Body of a plug-in cassette linking two MPO connectors to 24 LC ports. Datum: front face, mid-width, mid-ports; y runs back along the body.
- Panel: upright, 1.5 mm plus powder; window 87 x 25.7, and a slot 13 high reaching x 48.7 on the right. The body falls 3 degrees behind it. Neighbours at 98.5 and 37 pitch.
- Bay guide: a second upright plate, at y 80.6; its window, also 87 x 25.7, carries the tail.
- Released by finger and thumb; one knock must not free it.
- Twelve LC adapters: 13 x 9.6 windows, clipping a 2 mm wall; plugs end at y 32.
- Two MPO adapters, 15 x 9.8, at x ±30, y 122, flanges 2 mm apart, lowered in from above; plugs reach y 92 and 3.9 below centre.
- Lid on top: hooks 10 wide at y 46, 110 catch at z −2.5, x ±42.4.
- 24 bare fibres, radius 30 or more.
- Plugging: 40 N forward. UL 94 V-0. 192,000 a year.

At 192,000 a year this is one moulding, in V-0 PC-ABS: an open tray with 1.4 mm walls and a 2 mm face for the adapters' clips. The mould parts at the rim; slides form the face, the hook windows and the latch.

The tray is 86.4 wide, 0.3 mm clear of the window each side. Its tail has R6 corners and a ramped floor to find its way in.

The latch is a fork. Finger and thumb pinch two prongs; a knock moves one, and the other holds. Each barb catches 0.8 mm behind the panel with a square face, against the 40 N. Prongs 3 mm thick flexing over 20 mm strain by about 1.5 × 3 × 0.8 / 20.25² = 0.9%.

A ring of 30 mm radius holds the fibres' slack. It stops at z −5, so the MPO plugs lie over it. Four keepers hold the coil down, each above a floor window that moulds its underside. The MPO seats are open at the top.

The model, in FreeCAD:

```python
"""Cassette frame."""

import FreeCAD as App
import Part
from FreeCAD import Vector
from math import cos, radians, sin, tan

DRAFT, ROOT_R = 0.5, 0.6
PANEL_T = 1.5
FACE_W, FACE_TOP, FACE_T, FACE_R = 97.5, 16.4, 2, 2
SLOPE = 3
FALL = tan(radians(SLOPE))
WALL, TRAY_W, TRAY_END, TRAY_LOW, TRAY_RIM = 1.4, 86.4, 123, -12.2, 11.4
TAIL_R, TRAY_EDGE_R = 6, 2
FLOOR_RAMP, LID_RAMP = (10, 3), (33, 6.3)  # lead the tail into its windows
SPOOL_R, SPOOL_T, SPOOL_Y, SPOOL_TOP = 30, 1.3, 86, -5  # holds the fibres' slack at their least radius
KEEPER, KEEPERS = (5, 8), (15, 50, 130, 165)
LATCH_XS, LATCH_TIP, LATCH_ROOT, LATCH_T, LATCH_SLIT = (44.2, 48.4), -15, 24, 3, 1.4
LATCH_H = 12.4
LATCH_OPEN = 8.8
LATCH_NOTCH = 16.6
BARB_Y, BARB_H, BARB_L = FACE_T + PANEL_T + 0.25, 1.1, 8  # with room for the panel's powder
RIDGE_L, RIDGE_H = 2, 1
SNAP_PLAY = 0.15
HOOK_X = 41.6
HOOK_YS = (46, 110)
HOOK_W = 10
HOOK_Z = -2.5
HOOK_NOSE = 3
LC_WINDOW = (13, 9.6)
LC_COLUMNS, LC_PITCH_X, LC_PITCH_Z = 6, 14, 10.8
MPO_WINDOW = (15.2, 10)
MPO_X = 30


def block(xs, ys, zs):
    """A box between two x, two y and two z."""
    size = [abs(b - a) for a, b in (xs, ys, zs)]
    return Part.makeBox(*size, Vector(min(xs), min(ys), min(zs)))


def polygon(points):
    """A flat face with these corners."""
    return Part.Face(Part.makePolygon(points + points[:1]))


def frustum(lower, upper, z, height):
    """A solid with flat sides between two outlines, both counterclockwise."""
    lower = [Vector(x, y, z) for x, y in lower]
    upper = [Vector(x, y, z + height) for x, y in upper]
    faces = [polygon(lower[::-1]), polygon(upper)]
    for i in range(len(lower)):
        faces.append(polygon([lower[i - 1], lower[i], upper[i], upper[i - 1]]))
    return Part.Solid(Part.Shell(faces))


def rectangle(x, y, width, height):
    """A flat face around a centre."""
    return Part.makePlane(width, height, Vector(x - width / 2, y - height / 2, 0))


def behind_face(y):
    """The plane so far behind a cassette's face; its normal points to the front."""
    c, s = cos(radians(SLOPE)), sin(radians(SLOPE))
    return App.Placement(Vector(0, y * c, y * s), App.Rotation(Vector(1, 0, 0), 90 + SLOPE)).toMatrix()


def latch_gap():
    """The room between the prongs and the tray; it widens downward and to the front."""
    inner, tip = LATCH_XS[0] + 0.4, 2 * LATCH_TIP
    flare = 0.5 / (2 * FACE_T - tip)
    height = 2 * LATCH_NOTCH + FACE_T * 3
    lean = height * tan(radians(2 * DRAFT))

    def room(front_x, root_x):
        slant = (root_x - front_x) / (LATCH_ROOT - tip)
        end_x, end_y = root_x - lean - slant * lean, LATCH_ROOT - lean
        return frustum(
            [(0, tip), (front_x, tip), (root_x, LATCH_ROOT), (0, LATCH_ROOT)],
            [(0, tip), (front_x - lean, tip), (end_x, end_y), (0, end_y)],
            -LATCH_NOTCH,
            height,
        )

    return room(inner, inner).fuse(room(inner + 0.5, inner - flare * (LATCH_ROOT - 2 * FACE_T)))


def latch():
    """Two prongs from one root, each with a barb behind the panel and a ridge for the finger."""
    slit, out, nose = LATCH_SLIT / 2, LATCH_H / 2, LATCH_ROOT + LATCH_T
    prong = [(LATCH_ROOT, slit), (BARB_Y, out - LATCH_T), (LATCH_TIP, LATCH_OPEN / 2), (LATCH_TIP, out + RIDGE_H), (LATCH_TIP + RIDGE_L, out + RIDGE_H),
             (LATCH_TIP + RIDGE_L + RIDGE_H, out), (BARB_Y, out), (BARB_Y, out + BARB_H), (BARB_Y + 1, out + BARB_H), (BARB_Y + BARB_L, out - 1),
             (LATCH_ROOT, slit + LATCH_T), (nose, slit + LATCH_T / 2)]
    corners = prong + [(y, -z) for y, z in reversed(prong)]
    root_x = (TRAY_W - WALL) / 2
    fork = polygon([Vector(root_x, y - z * FALL * (y < LATCH_ROOT), z) for y, z in corners])
    fork = fork.extrude(Vector(LATCH_XS[1] - root_x, 0, 0))
    slit_edges = [e for e in fork.Edges if e.BoundBox.XLength > 1 and abs(e.CenterOfMass.z) < LATCH_SLIT]
    fork = fork.makeFillet(ROOT_R, slit_edges).cut(latch_gap())
    # Lead-in at the root
    lead_in = polygon([
        Vector(LATCH_XS[1], nose - 2, -LATCH_H),
        Vector(LATCH_XS[1], nose, -LATCH_H),
        Vector(LATCH_XS[1] - 1.2, nose, -LATCH_H),
    ]).extrude(Vector(0, 0, 2 * LATCH_H))
    return fork.cut(lead_in)


def tray_plan(inset):
    """The tray's outline without its two round corners."""
    side, end = TRAY_W / 2 - inset, TRAY_END - inset
    x, y = TRAY_W / 2 - TAIL_R, TRAY_END - TAIL_R
    return [(-side, -FACE_T), (side, -FACE_T), (side, y), (x, y), (x, end), (-x, end), (-x, y), (-side, y)]


def under_rim():
    """All that lies under the tray's rim."""
    ramp, tail, far = TRAY_END - LID_RAMP[0], TRAY_RIM - LID_RAMP[1], 2 * TRAY_END
    outline = [(-far, -far), (far, -far), (far, tail), (TRAY_END, tail), (ramp, TRAY_RIM), (-far, TRAY_RIM)]
    return polygon([Vector(-far, y, z) for y, z in outline]).extrude(Vector(2 * far, 0, 0))


def tub(inset):
    """The solid shape of the tray, so far under its skin."""
    low, ramp = TRAY_LOW + inset, TRAY_END - FLOOR_RAMP[0]
    height = TRAY_RIM - low
    lean = height * tan(radians(DRAFT))
    under_ramp = polygon([
        Vector(-TRAY_W, ramp, low),
        Vector(-TRAY_W, TRAY_END, low),
        Vector(-TRAY_W, TRAY_END, low + FLOOR_RAMP[1]),
    ]).extrude(Vector(2 * TRAY_W, 0, 0))
    centre = Vector(TRAY_W / 2 - TAIL_R, TRAY_END - TAIL_R, low)
    corner = Part.makeCone(TAIL_R - inset - lean, TAIL_R - inset, height, centre, Vector(0, 0, 1), 90)
    body = frustum(tray_plan(inset + lean), tray_plan(inset), low, height)
    body = body.multiFuse([corner, corner.mirror(Vector(0, 0, 0), Vector(1, 0, 0))]).removeSplitter()
    body = body.cut(under_ramp)
    edges = []
    for e in body.Edges:
        c = e.CenterOfMass
        if c.z < low + FLOOR_RAMP[1] + 0.1 and (abs(c.x) > 1 or c.y > ramp + 1):
            edges.append(e)
    return body.makeFillet(TRAY_EDGE_R - inset, edges)


def at_keeper(shape, angle):
    """The shape, turned to a keeper's place on the spool."""
    return shape.rotated(Vector(0, 0, 0), Vector(0, 0, 1), angle).translated(Vector(0, SPOOL_Y, 0))


def keeper_window():
    """The opening in the floor that moulds a keeper's underside."""
    height = SPOOL_TOP - SPOOL_T - TRAY_LOW
    middle = SPOOL_R + KEEPER[0] / 2

    def outline(inset):
        x, y = (KEEPER[0] + 1) / 2 - inset, (KEEPER[1] + 0.5) / 2 - inset
        return [(middle - x, -y), (middle + x, -y), (middle + x, y), (middle - x, y)]

    return frustum(outline(0), outline(height * tan(radians(2 * DRAFT))), TRAY_LOW, height)


def hook_windows(s):
    """The openings in one side wall that catch the lid's hooks."""
    width = HOOK_W / 2 + SNAP_PLAY
    return [block((s * (HOOK_X - 1), s * FACE_W), (y - width, y + width), (HOOK_Z - HOOK_NOSE, HOOK_Z + SNAP_PLAY)) for y in HOOK_YS]


floor = TRAY_LOW + WALL
before_face = block((-FACE_W, FACE_W), (-FACE_W, FACE_W), (0, FACE_W)).transformed(behind_face(FACE_T / 2))
frame = tub(0).cut(tub(WALL)).common(under_rim()).cut(before_face)

# Face
low = TRAY_LOW / cos(radians(SLOPE))
face = rectangle(0, (low + FACE_TOP) / 2, FACE_W - 2 * FACE_R, FACE_TOP - low - 2 * FACE_R).makeOffset2D(FACE_R)
openings = [rectangle(FACE_W / 2, 0, FACE_W - TRAY_W + 0.4, LATCH_NOTCH)]
for column in range(LC_COLUMNS):
    for row in (-0.5, 0.5):
        openings.append(rectangle((column - (LC_COLUMNS - 1) / 2) * LC_PITCH_X, row * LC_PITCH_Z, *LC_WINDOW))
face = face.cut(openings).Faces[0].transformed(behind_face(0))
plate = face.extrude(Vector(0, FACE_T / cos(radians(SLOPE)), 0))
frame = frame.fuse(plate).fuse(latch())

# Spool, and keepers that hold the coil down, each over the window that moulds it
lean = (SPOOL_TOP - floor) * tan(radians(2 * DRAFT))
base = Vector(0, 0, floor)
spool = Part.makeCone(SPOOL_R + lean, SPOOL_R, SPOOL_TOP - floor, base).cut(
    Part.makeCone(SPOOL_R - SPOOL_T - lean, SPOOL_R - SPOOL_T, SPOOL_TOP - floor, base)
)
frame = frame.fuse(at_keeper(spool, KEEPERS[0]))  # the seam lies behind a keeper
keeper = block((SPOOL_R - SPOOL_T / 2, SPOOL_R + KEEPER[0]), (-KEEPER[1] / 2, KEEPER[1] / 2), (SPOOL_TOP - SPOOL_T, SPOOL_TOP))
for angle in KEEPERS:
    frame = frame.fuse(at_keeper(keeper, angle))
for angle in KEEPERS:
    frame = frame.cut(at_keeper(keeper_window(), angle))
for window in hook_windows(-1) + hook_windows(1):
    frame = frame.cut(window)

# Seats for the MPO adapters
for x in (-MPO_X, MPO_X):
    seat = block(
        (x - MPO_WINDOW[0] / 2, x + MPO_WINDOW[0] / 2),
        (TRAY_END - 2 * WALL, TRAY_END),
        (-MPO_WINDOW[1] / 2, -MPO_WINDOW[1] / 2 + TRAY_RIM - TRAY_LOW),
    )
    frame = frame.cut(seat)

result = frame.removeSplitter()
Part.show(result)
```
